Two laser range finders turn together on top of a post and tell a crawler where it is on a boiler wall. This part joins them. With the pan axis as origin, one finder stands over the axis and looks along +y; the other stands 124 mm out along x and looks along +x. Each has a base 74 x 82 mm with a cable hole in its middle and four M3 screws: at x ±31, y ±22 round the first, at ±22, ±31 round the second. Below is a 36 mm square hub with an 11 mm cable way; four M3 screws on a 19 circle, at 45°, go down through it. A 2 mm cable must get from the inner finder to the outer one, out of the spray. The post's fixed guard ends 3 mm below this part, which turns over it. The turning head weighs about 0.7 kg, and the post may lie level. We make 40 a year.

Since the inner finder covers the hub, the four hub screws must lie flush. I countersink them from above, which with a groove on the other face makes this a milled piece. It is 6061-T6, 6 mm thick, 188 long and 70 wide: it reaches 36 mm behind the axis and 152 ahead, just past the finders' screws.

Each finder has an 11 mm hole below its middle. A groove 5 wide and 4 deep joins the two on the underside; 2 mm of metal remains above it. Left open below, the groove and the outer hole would let the spray in, and over the 100 mm from the hub's edge to that hole nothing would hold the cable, so it could sag and catch on the guard. I therefore have both filled flush from below with neutral-cure silicone once the finders are on and the cable is laid; the drawing must call for this. The silicone holds the cable fast, so it is peeled out before a finder or the cable is changed. The load is small. Even with the whole 0.7 kg at the outer finder, the moment is 0.7 x 9.81 x 0.124 = 0.85 N m. The eight M3 holes are threaded through the plate, so the finders come off from above.

CAD program (build123d, mm):

```python
"""Head plate. The pan axis is x = y = 0; z = 0 is the underside of the post's foot, 125 mm below the plate."""

import math
from build123d import *

PAN_OUT_PCD = 19
HEAD_Z = 125
HEAD_T = 6
HEAD_W = 70
HEAD_X = (-36, 152)
FINDER_X = 124
FINDER_T = 3.42
FINDER_EARS = (31, 22)
CLEAR = {2: 2.4, 2.5: 2.9, 3: 3.4, 4: 4.5, 5: 5.5, 6: 6.6, 8: 9, 12: 13}
Z = Vector(0, 0, 1)
UP, DOWN = (Align.CENTER, Align.CENTER, Align.MIN), (Align.CENTER, Align.CENTER, Align.MAX)
BOTH = (-1, 1)


def polar(r, angle):
    return r * math.cos(math.radians(angle)), r * math.sin(math.radians(angle))


def spots(points, out):
    """Places on a face whose outward normal is out."""
    return [Plane(p, z_dir=out).location for p in points]


def bolt_circle(d, count, z, out, start=0):
    return spots([(*polar(d / 2, start + k * 360 / count), z) for k in range(count)], out)


def four(x, y, z):
    return [(i * x, j * y, z) for i in BOTH for j in BOTH]


def sunk(places, depth):
    return [p * Pos(0, 0, -depth) for p in places]


def within(frames, places):
    return [f * p for f in frames for p in places]


def drill(places, d, depth, above=0):
    with Locations(*sunk(places, -above)):
        Cylinder(d / 2, depth + above, align=DOWN, mode=Mode.SUBTRACT)


def countersink(places, m, depth):
    """For ISO 10642 heads."""
    drill(places, CLEAR[m], depth)
    with Locations(*sunk(places, 0.62 * m)):
        Cone(m / 2, 1.25 * m, 0.75 * m, align=UP, mode=Mode.SUBTRACT)


def outline(plane, *corners):
    """A face through corners (u, v) or (u, v, radius)."""
    with BuildSketch(plane) as face:
        Polygon(*[c[:2] for c in corners], align=None)
        for corner in corners:
            if len(corner) > 2:
                fillet(face.vertices().sort_by_distance((*corner[:2], 0))[0], corner[2])
    return face.sketch


def panel(plane, u, v, radius=0):
    """A rectangle that spans u and v, with round corners."""
    return outline(plane, *[(a, b, radius) if radius else (a, b) for a, b in ((u[0], v[0]), (u[1], v[0]), (u[1], v[1]), (u[0], v[1]))])


def block(x, y, z, mode=Mode.ADD):
    with Locations((sum(x) / 2, sum(y) / 2, sum(z) / 2)):
        Box(x[1] - x[0], y[1] - y[0], z[1] - z[0], mode=mode)


def span(width):
    return -width / 2, width / 2


HEAD_SCREWS = bolt_circle(PAN_OUT_PCD, 4, HEAD_Z + HEAD_T, Z, 45)
FINDERS = [Pos(0, 0, HEAD_Z + HEAD_T), Pos(FINDER_X, 0, HEAD_Z + HEAD_T) * Rot(0, 0, -90)]
EAR_SCREWS = spots(four(*FINDER_EARS, FINDER_T), Z)

with BuildPart() as plate:
    extrude(panel(Plane.XY.offset(HEAD_Z), HEAD_X, span(HEAD_W), 3), HEAD_T)
    drill(FINDERS, 11, HEAD_T)
    block((0, FINDER_X), span(5), (HEAD_Z, HEAD_Z + 4), Mode.SUBTRACT)  # cable way to the outer range finder; with the outer hole, filled flush with silicone once the cable is laid
    countersink(HEAD_SCREWS, 3, HEAD_T)
    drill(within(FINDERS, sunk(EAR_SCREWS, FINDER_T)), 3, HEAD_T)

result = plate.part
```
